- Needed: 400 a year, one behind the lamp board of each underwater drone.
- Job: lead the board's heat, up to 29 W, into the housing.
- Datum: the front face of a ledge in the aluminium housing. The ledge reaches from 46 to 65 across; a wall of 65 bore rises from it.
- Three M3 threads in the ledge, 6 deep, on radius 28 at 30°, 150° and 270°. M3 × 8 screws hold board and part together.
- The board is 64 across and 1.6 thick, with live contacts on its back. Its lead arrives from behind, at the middle.
- Dry air inside, cold sea water outside the housing.

The heat starts on a board that bridges a 46 mm opening, and only the ledge round it is cooled. A flat disc of 5052 sheet, 64 across and 2 thick, carries it outwards. Even if all 29 W entered at the edge of the centre hole, the drop to the ledge would be 29 × ln(23 / 9.5) / (2π × 138 × 0.002) = 15 K. Real emitters sit further out and do better. That is the metal alone: a dry gap of 0.05 mm over the ledge's 0.00153 m² would add 29 × 0.00005 / (0.026 × 0.00153) = 36 K. So both faces of the disc get heat paste that doesn't conduct electricity; at 1 W/mK the same gap then costs 1 K.

With 2 mm of disc and 1.6 of board, the M3 × 8 screws still hold by 4.4 mm. The centre hole of 19 passes the lead. Three clearance holes of 3.4 match the ledge.

It is laser-cut, then tumbled so that no burr lifts the board. Anodising insulates it from the live contacts.

The part in FreeCAD (millimetres):

```python
"""Lamp spreader."""

import math
import FreeCAD as App
import Part
from FreeCAD import Vector

LED_BOARD_D, LED_SCREW_R, LED_SCREW_ANGLES, CARRIER_T = 64, 28, (30, 150, 270), 2
M3_CLEAR = 3.4


def polar(r, angle):
    return r * math.cos(math.radians(angle)), r * math.sin(math.radians(angle))


def holes(places, d, z0, z1):
    return [Part.makeCylinder(d / 2, abs(z1 - z0), Vector(x, y, min(z0, z1))) for x, y in places]


LED_SCREWS = [polar(LED_SCREW_R, a) for a in LED_SCREW_ANGLES]


def round_plate(diameter, thickness, screws, d=3.2):
    plate = Part.makeCylinder(diameter / 2, thickness)
    return plate.cut(holes(screws, d, 0, thickness))


plate = round_plate(LED_BOARD_D, CARRIER_T, LED_SCREWS, M3_CLEAR)
plate = plate.cut(holes([(0, 0)], 19, 0, CARRIER_T))

result = plate
Part.show(result)
```
